Each side of a cylinder's carriage needs a shoe that runs in the bore and keeps the carriage straight. Positions are from the bore's axis and the carriage's middle.

- Bore: oval, 25.5 x 14 mm, with 7 mm radius sides, anodised and greased.
- Carriage: flat pads at 6.5 mm out, from 22 to 29 mm fore and aft, with 6.2 mm in between. Pins of 2.5 mm stand 3.5 mm out of the pads at ±25.5 mm, 0.9 mm below the axis. Pin spacing may vary by 0.1 mm.
- Pistons start at ±29 mm.
- Load: up to 200 N sideways near one end, at the stop. Also lift.
- Other runners carry the weight. This part must not touch above or below in normal running, where heights scatter by about 0.25 mm.
- It holds a switch magnet, 12 x 6 x 4 mm, long side along the bore, as far out as is practical.
- Yearly need: 6,000.

Side load and yaw call for length, so the shoe takes 57 of the 58 mm between the pistons. A longer shoe lowers the force that a given twist puts on its ends. It is moulded in acetal, which runs well on the greased bore. Its nose has a radius of 5 mm in the bore's 7 mm, so a new shoe touches along a narrow strip. If 200 N falls on half its length, the strip is about 0.45 mm high, and the pressure is 16 MPa on average and 20 MPa at its middle. Acetal yields at about 65 MPa, so it bears this, and the strip widens as the shoe beds in.

Its round face follows the bore with 0.1 mm of play at the side. Below it is relieved to 0.4 mm and above to 0.3 mm, more than the 0.25 mm scatter, so the shoe can't jam between floor and roof but still catches the carriage when it lifts.

The flat back rests on the pads. Two slots take the pins, each 0.25 mm longer than the pin is wide, to allow for their spacing. No fastener is needed, because the bore shuts the shoe in.

The magnet presses into a 3.9 mm deep pocket with six crush ribs, with about 1.1 to 2.2 mm of acetal outside it. Further pockets keep the walls even.

The model, in CadQuery:

```python
"""Guide shoe. Sits on the carriage's pads and the pins' ends, and runs in the round side of the bore. It takes side load, yaw and lift;
below it is relieved, so that the other runners carry the weight, and above, so that it can't be clamped
against the bore's roof. It holds a sensing magnet. Heights (z) count from 14.5 mm below the bore's axis."""

import cadquery as cq

SIDES = (-1, 1)
BORE_W, BORE_H, BORE_Z = 25.5, 14, 14.5  # oval of 315 mm2
GUIDE_PLAY = 0.1  # a side; the bore is drawn to +0.15 / 0
INLAY_PLAY = 0.1
RIB_R = 0.4
CRUSH = 0.1
FORK_W = 13
DRAFT = 0.5
PIN_Y = 25.5
PIN_Z = 13.6
PIN_D = 2.5
PIN_FLOAT = 0.25
SHOE_L, SHOE_RELIEF, SHOE_TOP_RELIEF, SHOE_R, MAGNET_L, MAGNET_H, MAGNET_T, MAGNET_X = 57, 0.3, 0.2, 5, 12, 6, 4, 8.4
SHOE_CORES = [(15.4, 0, 14.8, 6.6), (PIN_Y, 2.7, 2.6, 1.7)]  # middle, from the carriage's middle and the bore's axis; length, height


def back():
    """The plane of the shoe's back; it faces right."""
    return cq.Workplane("YZ", origin=(FORK_W / 2, 0, BORE_Z))


section = (
    cq.Sketch()
    .push([(0, BORE_Z + SHOE_RELIEF)])
    .slot(BORE_W - BORE_H, BORE_H - 2 * GUIDE_PLAY)
    .reset()
    .push([(0, BORE_Z - SHOE_TOP_RELIEF)])
    .slot(BORE_W - BORE_H, BORE_H - 2 * GUIDE_PLAY, mode="i")
    .reset()
    .vertices(">X")
    .fillet(SHOE_R)
    .reset()
)
shoe = (
    back()
    .rect(SHOE_L, 2 * BORE_H)
    .extrude(BORE_H / 2, taper=5)
    .intersect(cq.Workplane("XZ").placeSketch(section).extrude(SHOE_L, both=True))
)

depth = MAGNET_X + (MAGNET_T - FORK_W) / 2
ribs = [(y * MAGNET_L / 4, z * (MAGNET_H / 2 + RIB_R - CRUSH)) for y in SIDES for z in SIDES]
ribs += [(y * (MAGNET_L / 2 + RIB_R - CRUSH), 0) for y in SIDES]
magnet = (
    back()
    .rect(MAGNET_L + 2 * INLAY_PLAY, MAGNET_H + 2 * INLAY_PLAY)
    .extrude(depth, taper=DRAFT)
    .cut(back().pushPoints(ribs).circle(RIB_R).extrude(depth, taper=-DRAFT))  # crush ribs
)
pins = (
    back()
    .pushPoints([(s * PIN_Y, PIN_Z - BORE_Z) for s in SIDES])
    .slot2D(PIN_FLOAT + PIN_D, PIN_D)
    .extrude(depth, taper=DRAFT)
)
shoe = shoe.cut(magnet).cut(pins)
for y, z, length, height in SHOE_CORES:
    core = (
        cq.Sketch()
        .push([(s * y, z) for s in SIDES])
        .rect(length, height)
        .reset()
        .vertices()
        .fillet(0.8)
        .reset()
    )
    shoe = shoe.cut(back().placeSketch(core).extrude(depth, taper=DRAFT))

result = shoe
```
